Two upright plates form the sides of each rotor nacelle's frame in a twin-rotor drone. Datum: the main spar's axis; all places are sideways, then up.

- A 40 mm spar passes at (0, 0) and a 20 mm one at (0, -110).
- Spar clamp blocks: M5 screws at (±29, -18) and (±22, -96).
- Motor deck, edge on: M4 at (0, 65) and (±42, 65). Battery floor: M4 at (±14, -195).
- Wiring: a grommet for a 16 mm hole at (0, 46).
- To be held by M3 screws: a contactor at (±28, -160) on the inner plate, a connector at (±20, 46) on the outer one, and a cover at (±44, -168).
- Per plate: 200 N of peak rotor thrust and 35 N m in its own plane.
- Cooling air must cross the frame.
- Width up to 160 mm; weight counts.

Forty a year.

Everything lies in one plane, so a flat laser-cut plate does the job, with its threads tapped in a jig. The inner and outer plates are the same piece. Each carries a few threads that it doesn't use, and the shop makes one part forty times.

At the main spar's hole and the windows beside it, 48 mm of width is left. In 3 mm sheet that is 144 mm², so 200 N gives 1.4 MPa and the 35 N m adds about 7 MPa. Strength doesn't set the thickness. The M3 threads do, since 3 mm gives them six turns without nuts. 7075 makes those threads strong.

The outline is 100 mm wide at the battery floor and 140 mm at the motor deck, whose screws are wider apart. The spar holes are 2 mm over the tubes, because the clamp blocks locate the spars. A 100 x 50 mm window between the spars and three smaller ones save weight and let air through.

CAD program (OpenSCAD, mm):

```openscad
// Side plate. x is sideways and y is up; the main spar's axis is at (0, 510).

$fn = 96;

// ISO 273 clearance holes
CLEAR_M4 = 4.5;
CLEAR_M5 = 5.5;
MAIN_D = 40;
MAIN_Z = 510;
REAR_D = 20;
REAR_Z = 400;
LOOM_Z = 556;
LEAD_Z = 452;
WING_SOCKET_SCREWS = [for (y = [-20, 20]) [y, LOOM_Z]];
FAIRING_SCREW = [44, 342];
PLATE_T = 3;
FLOOR_Z = 319;
FLOOR_T = 8;
MOTOR_Z = 580;
MOTOR_DECK_T = 10;
FLOOR_SCREWS = [-14, 14];
DECK_SCREWS = [-42, 0, 42];
HARD_POINT_SCREWS = [[-29, 492], [29, 492], [-22, 414], [22, 414]];
FUSE_EARS = [-28, 28];
CONTACTOR_Z = 350;
GROMMET_HOLE = 16;
TAP_D = 3;  // M3 threads, cut to their major diameter

// An outline from its right half.
function both_sides(half) = concat(
    half,
    [for (i = [len(half) - 1 : -1 : 0]) [-half[i][0], half[i][1]]]
);

CONTACTOR_SCREWS = [for (y = FUSE_EARS) [y, CONTACTOR_Z]];
SIDE_PLATE_HOLES = concat(CONTACTOR_SCREWS, WING_SOCKET_SCREWS, both_sides([FAIRING_SCREW]));

module holes(d, places) {
    for (p = places)
        translate(p) circle(d = d);
}

module rounded_rectangle(w, h, r) {
    offset(r = r) square([w - 2 * r, h - 2 * r], center = true);
}

module side_plate_outline() {
    difference() {
        offset(r = 4) offset(delta = -4)
            polygon(both_sides([[50, FLOOR_Z - FLOOR_T - 4], [62, 400], [70, 480], [70, MOTOR_Z]]));

        holes(MAIN_D + 2, [[0, MAIN_Z]]);
        holes(REAR_D + 2, [[0, REAR_Z]]);
        holes(GROMMET_HOLE, [[0, LOOM_Z]]);
        holes(CLEAR_M5, HARD_POINT_SCREWS);
        holes(CLEAR_M4, [for (y = FLOOR_SCREWS) [y, FLOOR_Z - FLOOR_T / 2]]);
        holes(CLEAR_M4, [for (y = DECK_SCREWS) [y, MOTOR_Z - MOTOR_DECK_T / 2]]);

        translate([0, LEAD_Z]) rounded_rectangle(100, 50, 12);
        for (x = [-46, 46])
            translate([x, 532]) rounded_rectangle(26, 50, 10);
        translate([0, CONTACTOR_Z + 3]) rounded_rectangle(36, 50, 10);
    }
}

linear_extrude(height = PLATE_T)
    difference() {
        side_plate_outline();
        holes(TAP_D, SIDE_PLATE_HOLES);
    }
```
